Please design the arm of a table-top robot dummy, one off. It must be see-through and read as a robot with shoulder, elbow and wrist, but nothing on it moves.

Datum: the middle of its standing face on the foot, x along the arm's plane, y up.

- The foot's slot is 30.2 long and 9.5 deep. At the top its ends flare at 45° to a length of 32.4. A bridge 7 wide stands in its middle, up to y = -4. The slot's width will be made to your part.
- The gripper's rim is centred on (-136.4, 127.9), and its axis leans 7.5° outward going down. Its slot is 11.9 wide and 22 deep from the rim, its thickness again made to yours.
- Six hose clips, 11 x 2 at their feet, stand on the front face between shoulder and gripper. The last is centred 2.2 past the rim.

Nothing may rise above y = 229. Turning the foot takes about 1.6 N sideways at the gripper, which may then spring back 10 mm at most. Visitors may push there with 4 N.

Since nothing moves, one flat plate will do: 5 mm cast acrylic, cut and engraved by laser in one setting. Three lines at each joint, 0.6 wide and 0.3 deep, draw the hub, the link's end and an outer ring.

The links are 130 and 88.5 mm long, which puts the elbow's top at y = 199. I estimate 3 mm of give per newton at the gripper, so it springs back about 5 mm. A 3 mm plate would give 4.6 times as much and miss the limit.

The tab is 30 wide and 9 long, with a notch 11 wide that straddles the bridge. Beside the notch 19 mm remain: 4 N at the rim gives 4 x 131.5 / (19 x 25 / 6) = 6.6 MPa in bending, against about 70 for the material. The elbow's inner corner has R2 to ease the stress there.

The tongue is 11.5 wide and 22 long. Engraved seats, 11.3 x 2.3, place the clips.

CAD program (CadQuery, mm):

```python
"""Arm. Lies flat about z = 0, the engraved face up."""

import math
import cadquery as cq

BASE_T = 14
EDGE = 0.4  # broken edges and lead-ins
SCREW_L = 6
SCREW_HEAD_H = 3
SCREW_THREAD_L = 7
FOOT_PROUD = 6
FOOT_Z = SCREW_HEAD_H + SCREW_L  # the foot's underside above the base's, with which the shoulder screw's head is flush
POCKET_DEPTH = BASE_T - FOOT_Z
FOOT_T = POCKET_DEPTH + FOOT_PROUD
ARM_T = 5
POST_W, POST_H = 40, 61
TAB_W, TAB_L, TAB_ROOT_R = 30, 9, 1  # length and root fillets
UPPER_L, UPPER_ANGLE = 130, 110.5
FORE_L, FORE_ANGLE = 88.5, 193
STUB_L, STUB_ANGLE = 35.3, 262.5  # to the gripper's rim
SHOULDER_R = {"hub": 15, "link": 21.3, "ring": 26.3, "disc": 28.5}
ELBOW_R = {"hub": 7.7, "link": 10.2, "ring": 13.3, "disc": 16.2}
WRIST_R = {"hub": 4.4, "link": 6.2, "ring": 10.3, "disc": 12.2}
FORE_TIP_R = 6.8
FLARE_AT, FLANGE_W, TONGUE_W, TONGUE_L = 26.8, 18.4, 11.5, 22  # tongue's length
BLEND_R, FLARE_R, ROOT_R = 6, 1.5, 2
LINE_W, ENGRAVE = 0.6, 0.3
BRIDGE_W, BRIDGE_SINK = 7, FOOT_T - SCREW_THREAD_L  # left standing in the slot for the shoulder screw's thread
NOTCH_W, NOTCH_H, NOTCH_R = BRIDGE_W + 4, TAB_L - BRIDGE_SINK + 1, 2  # the tab straddles the bridge, 1 clear of the screw's tip
CLIP_W = 11
CLIP_T = 2
SEAT_PLAY = 0.3  # engraved seat


def polar(origin, length, angle, across=0):
    """The point at that length and angle from origin, and so far to the left of that line."""
    c, s = math.cos(math.radians(angle)), math.sin(math.radians(angle))
    return (origin[0] + length * c - across * s, origin[1] + length * s + across * c)


SHOULDER = (0, POST_H)
ELBOW = polar(SHOULDER, UPPER_L, UPPER_ANGLE)
WRIST = polar(ELBOW, FORE_L, FORE_ANGLE)
MOCK_JOINTS = [
    (SHOULDER, SHOULDER_R, UPPER_ANGLE, UPPER_L, ELBOW_R["ring"]),
    (ELBOW, ELBOW_R, FORE_ANGLE, FORE_L, FORE_TIP_R),
    (WRIST, WRIST_R, STUB_ANGLE, FLARE_AT, WRIST_R["link"]),
]
CLIPS = [
    (polar(SHOULDER, 31, UPPER_ANGLE, -6), UPPER_ANGLE),
    (polar(SHOULDER, 110.5, UPPER_ANGLE, -2), UPPER_ANGLE),
    (polar(ELBOW, 15, FORE_ANGLE), FORE_ANGLE),
    (polar(ELBOW, 74.5, FORE_ANGLE, 0.5), FORE_ANGLE),
    (polar(WRIST, 13, STUB_ANGLE), STUB_ANGLE),
    (polar(WRIST, 37.5, STUB_ANGLE), STUB_ANGLE),
]


def flank_angle(joint):
    """From a link's axis to where its flanks touch its round ends."""
    _, radii, _, length, far_r = joint
    return math.degrees(math.acos((radii["link"] - far_r) / length))


def link_shape(joint, grow=0):
    """The outline of the tapered link that leaves a mock joint, with its round end there."""
    centre, radii, angle, length, far_r = joint
    near_r, flank = radii["link"] + grow, flank_angle(joint)
    far = polar(centre, length, angle)
    start = polar(centre, near_r, angle - flank)
    return (
        cq.Workplane()
        .moveTo(*start)
        .lineTo(*polar(far, far_r + grow, angle - flank))
        .lineTo(*polar(far, far_r + grow, angle + flank))
        .lineTo(*polar(centre, near_r, angle + flank))
        .threePointArc(polar(centre, near_r, angle + 180), start)
        .close()
    )


def joint_lines(joint):
    """The three lines engraved at a mock joint: outer ring, link end and hub."""
    centre, radii = joint[:2]

    def disc(radius):
        return cq.Workplane().moveTo(*centre).circle(radius).extrude(-ENGRAVE)

    return (
        disc(radii["ring"] + LINE_W / 2)
        .cut(disc(radii["ring"] - LINE_W / 2))
        .union(link_shape(joint, LINE_W / 2).extrude(-ENGRAVE))
        .cut(link_shape(joint, -LINE_W / 2).extrude(-ENGRAVE))
        .intersect(disc(radii["disc"] - LINE_W / 2))
        .union(disc(radii["hub"] + LINE_W / 2))
        .cut(disc(radii["hub"] - LINE_W / 2))
    )


def corners(body, points):
    """The plate's upright edges nearest to the points."""
    upright = body.edges("|Z")
    return body.newObject([upright.edges(cq.selectors.NearestToPointSelector((x, y, 0))).val() for x, y in points])


def arm_plate():
    flare_end = FLARE_AT + FLANGE_W / 2 - WRIST_R["link"]
    half = [(0, WRIST_R["link"]), (FLARE_AT, WRIST_R["link"]), (flare_end, FLANGE_W / 2), (STUB_L, FLANGE_W / 2),
            (STUB_L, TONGUE_W / 2), (STUB_L + TONGUE_L - EDGE, TONGUE_W / 2), (STUB_L + TONGUE_L, TONGUE_W / 2 - EDGE)]
    stub = [polar(WRIST, along, STUB_ANGLE, side * across) for side in (-1, 1) for along, across in half[::-side]]

    upper, fore = [link_shape(joint).extrude(ARM_T / 2, both=True) for joint in MOCK_JOINTS[:2]]
    plate = upper.union(fore)
    crook = polar(ELBOW, ELBOW_R["ring"], FORE_ANGLE, ELBOW_R["link"])  # inside the elbow, where the plate is stressed most
    plate = corners(plate, [crook]).fillet(ROOT_R)

    post = cq.Workplane().box(POST_W, POST_H, ARM_T, centered=(True, False, True))
    tab = cq.Workplane().box(TAB_W, TAB_L, ARM_T).translate((0, -TAB_L / 2, 0))
    plate = plate.union(post).union(tab)
    plate = corners(plate, [(side * TAB_W / 2, 0) for side in (-1, 1)]).fillet(TAB_ROOT_R)
    notch = cq.Workplane().box(NOTCH_W, 2 * NOTCH_H, ARM_T).edges("|Z").fillet(NOTCH_R)
    plate = plate.cut(notch.translate((0, -TAB_L, 0)))
    plate = plate.edges("|Z").edges("<Y").chamfer(EDGE)

    for joint in MOCK_JOINTS:
        plate = plate.union(cq.Workplane().moveTo(*joint[0]).circle(joint[1]["disc"]).extrude(ARM_T / 2, both=True))
    plate = plate.union(cq.Workplane().polyline(stub).close().extrude(ARM_T / 2, both=True))
    blends = [polar(WRIST, -WRIST_R["disc"], FORE_ANGLE, side * FORE_TIP_R) for side in (-1, 1)]  # both sides of the wrist
    blends.append(polar(ELBOW, -ELBOW_R["link"], UPPER_ANGLE, -ELBOW_R["ring"]))  # the back of the elbow
    plate = corners(plate, blends).fillet(BLEND_R)
    return corners(plate, [stub[k] for k in (1, 2, -3, -2)]).fillet(FLARE_R)


arm = arm_plate()
for joint in MOCK_JOINTS:
    arm = arm.cut(joint_lines(joint).translate((0, 0, ARM_T / 2)))
for (x, y), angle in CLIPS:
    seat = cq.Workplane().box(CLIP_T + SEAT_PLAY, CLIP_W + SEAT_PLAY, 2 * ENGRAVE)
    arm = arm.cut(seat.rotate((0, 0, 0), (0, 0, 1), angle).translate((x, y, ARM_T / 2)))

result = arm
```
